- A white housing at the head of a driverless truck, about 2 m up. It carries a red beacon and hides its wiring.
- Datum: the upper front edge of a steel cross beam, at its middle. The beam is 120 high.
- A steel plate lies on the beam and reaches 48 forward. It has M6 threads, open downward, at 95 to each side and 30 forward.
- A cap above has its rim 0.5 mm over the datum: 300 wide, 90 forward, front corners 55. The housing continues its outline.
- The beacon, 66 mm across, hangs 38 forward on an M22 stud 12 long. Its nut is 6 thick and goes on from inside.
- The beacon's lead leaves the beam's front 35 to the right and 28 down.
- Load: the 110 g beacon, with the truck's shaking.
- 300 a year; the tooling budget is small.

The housing is small and has wells, holes and an outline that must match the cap. That suits injection moulding in an aluminium tool, even at 300 a year. I use white ABS with 3 mm walls.

It is a tray, 300 wide and 90 deep in height, open at the top and towards the beam. The beacon's nut and lead are reached through the open sides, which the plate, cap and beam then close. The outer walls have 1.5 degrees of draft. The rear edge leans 3 degrees so that the mould can shut off there, which leaves a gap to the beam of 0.3 mm at the top and about 5 at the bottom.

Two wells rise from below to within 3 mm of the plate. A short M6 screw then clamps solid plastic against the steel. The wells start at 18 mm, wide enough for a washer and key. The beacon's hole is 22.3 mm, in the 3 mm floor.

The model, in CadQuery:

```python
"""Pod. The bridge is the cross beam. The brief's datum lies at (0, 620, 0); forward is -y, up is +z and right, seen from the front, is +x."""

import math
import cadquery as cq

SIDES = (-1, 1)
CLEAR = {3: 3.2, 4: 4.5, 5: 5.5, 6: 6.6, 8: 9, 10: 11, 12: 13.5}
DRAFT = 3
SLOPE = math.tan(math.radians(DRAFT))
BUTTON_HOLE = 22.3
POST_Y = 760
POST_DEEP = 80
POST_FRONT = POST_Y - POST_DEEP / 2
BRIDGE_DEEP = 100
BRIDGE_FRONT = POST_FRONT - BRIDGE_DEEP
POD_W = 300
POD_FRONT = 530
POD_R = 55
POD_H = 90
POD_EDGE = 18
POD_WALL, POD_WELL, POD_BOSSES, MOULD_DRAFT = 3, 18, [(s * 95, 590) for s in SIDES], 1.5
BEACON_Y = 582


def drafted(d, z0, z1, points=((0, 0),), draft=0.6):
    """Moulded bosses or holes, d across at z0 and widening toward z1."""
    wider = abs(z1 - z0) * math.tan(math.radians(draft))
    cone = cq.Solid.makeCone(d / 2, d / 2 + wider, abs(z1 - z0), cq.Vector(0, 0, z0), cq.Vector(0, 0, z1 - z0))
    return cq.Workplane("XY").pushPoints(points).eachpoint(lambda loc: cone.moved(loc))


def pod_form(height, edge, inset=0):
    """The pod's plan from the bridge's top down, with its far edge rounded."""
    plan = (
        cq.Sketch()
        .rect(POD_W - 2 * inset, POST_FRONT - POD_FRONT - 2 * inset)
        .vertices()
        .fillet(POD_R - inset)
    )
    return (
        cq.Workplane("XY", origin=(0, (POD_FRONT + POST_FRONT) / 2, 0))
        .placeSketch(plan)
        .extrude(height - inset, taper=MOULD_DRAFT)
        .faces(">Z")
        .edges()
        .fillet(edge - inset)
        .mirror("XY")
    )


def pod_outside():
    """With the wells of its two screws; its open back lies against the bridge."""
    back = BRIDGE_FRONT - 0.3
    lean = 2 * POD_H * SLOPE  # leans for the mould's shut-off
    behind = (
        cq.Workplane("YZ")
        .polyline([(back - lean, -2 * POD_H), (POST_Y, -2 * POD_H), (POST_Y, 2 * POD_H), (back + lean, 2 * POD_H)])
        .close()
        .extrude(POD_W, both=True)
    )
    return (
        pod_form(POD_H, POD_EDGE)
        .cut(behind)
        .cut(drafted(POD_WELL, -POD_WALL, -POD_H, POD_BOSSES, 1))
    )


hollow = pod_form(POD_H, POD_EDGE, POD_WALL).cut(drafted(POD_WELL + 2 * POD_WALL, 0, -POD_H, POD_BOSSES, 1))
pod = (
    pod_outside()
    .cut(hollow)
    .cut(drafted(BUTTON_HOLE, -POD_H, POD_WALL - POD_H, [(0, BEACON_Y)], 1))
    .cut(drafted(CLEAR[6], 0, -POD_WALL, POD_BOSSES, 1))
)

result = pod
```
